A robot's head nods on a small servo, and this part holds that servo on top of the neck. Take the neck's top face as datum: 44 mm across, with a 21 mm bore and four M3 threads on a 35 circle, at 45° to the nodding axis. That axis runs sideways, 51 mm above the face. The servo's case is 28.5 mm fore and aft and ends 35.25 below its axis. Its front and back each have M2.5 threads 4 and 28 below the axis, 6 to either side of the middle. The head's fork passes the case 19 mm out on both sides. The servo peaks at 3 N m, and its cable enters from below. Three a year, for use indoors.

Two walls on a disc do the job. The part is printed in PA12 powder, since the load is slight: 3 N m over the 32.6 mm between the walls is 92 N in each, which puts under 2 MPa on the section through a screw hole.

The disc is 44 across and 4 thick, with a 20.8 mm spigot that centres it in the neck's bore. Its middle is open, 14 across.

The walls stand 28.7 apart, which leaves the servo 0.2 of play, and their upper edges are chamfered so that it drops in. They are 18 wide. The heads of the M3 screws begin 9.6 from the middle, so a wall fits between them, and the head's fork stays well clear. Two screws on a diagonal hold each side of the case. Under the servo 11.7 mm stays free for the cable.

CAD program (FreeCAD, mm):

```python
"""Neck bracket. The neck's top face lies at z = 1494, and the nodding axis runs along x at z = 1545."""

import math
import FreeCAD as App
import Part
from FreeCAD import Vector


def polar(radius, angle):
    return radius * math.cos(math.radians(angle)), radius * math.sin(math.radians(angle))


def circle_of(pcd, count, first=0):
    return [polar(pcd / 2, first + 360 * k / count) for k in range(count)]


def both(value):
    return -value, value


NECK_PITCH_Z = 1545
PUSH = 0.2
METRIC = {2.5: 2.9, 3: 3.4}
SMALL_WIDE = 28.5
SMALL_MOUNTS = (4, 28)
SMALL_MOUNT_Z = 6
CAGE_T = 4
NECK_BORE = 21
NECK_TOP = 1494
NECK_FLANGE = 44
NECK_PCD = 35


def lead_in(shape, start, end, half, at, size=0.8):
    """Chamfers both jaws of a gap that is twice `half` wide and goes down from the height `at`."""
    low = at - 2 * size
    points = [
        Vector(start, half + size, at),
        Vector(start, half - size, low),
        Vector(start, size - half, low),
        Vector(start, -half - size, at),
    ]
    profile = Part.Face(Part.makePolygon(points + points[:1]))
    return shape.cut(profile.extrude(Vector(end - start, 0, 0)))


NECK_SPOTS, BRACKET_T = circle_of(NECK_PCD, 4, 45), 4
BRACKET_SPOTS = [(x, NECK_PITCH_Z - m) for x, m in zip(both(SMALL_MOUNT_Z), SMALL_MOUNTS)]

inner, outer = (SMALL_WIDE + PUSH) / 2, SMALL_WIDE / 2 + CAGE_T
arm_top = NECK_PITCH_Z + 1

flange = Part.makeCylinder(NECK_FLANGE / 2, BRACKET_T, Vector(0, 0, NECK_TOP))
spigot = Part.makeCylinder((NECK_BORE - 0.2) / 2, 2, Vector(0, 0, NECK_TOP - 2))

arms = []
for y in (-outer, inner):
    arm = Part.makeBox(18, outer - inner, arm_top - NECK_TOP - 1, Vector(-9, y, NECK_TOP + 1))
    top_corners = [
        e for e in arm.Edges
        if e.CenterOfMass.z > arm_top - 0.01 and abs(e.CenterOfMass.x) > 8.99
    ]
    arms.append(arm.makeFillet(3, top_corners))

part = flange.multiFuse([spigot] + arms).removeSplitter()
part = lead_in(part, *both(9), inner, arm_top)

holes = [Part.makeCylinder(14 / 2, BRACKET_T + 2, Vector(0, 0, NECK_TOP - 2))]
for x, y in NECK_SPOTS:
    holes.append(Part.makeCylinder(METRIC[3] / 2, BRACKET_T, Vector(x, y, NECK_TOP)))
for x, z in BRACKET_SPOTS:
    holes.append(Part.makeCylinder(METRIC[2.5] / 2, 2 * outer, Vector(x, -outer, z), Vector(0, 1, 0)))

result = part.cut(holes).removeSplitter()
Part.show(result)
```
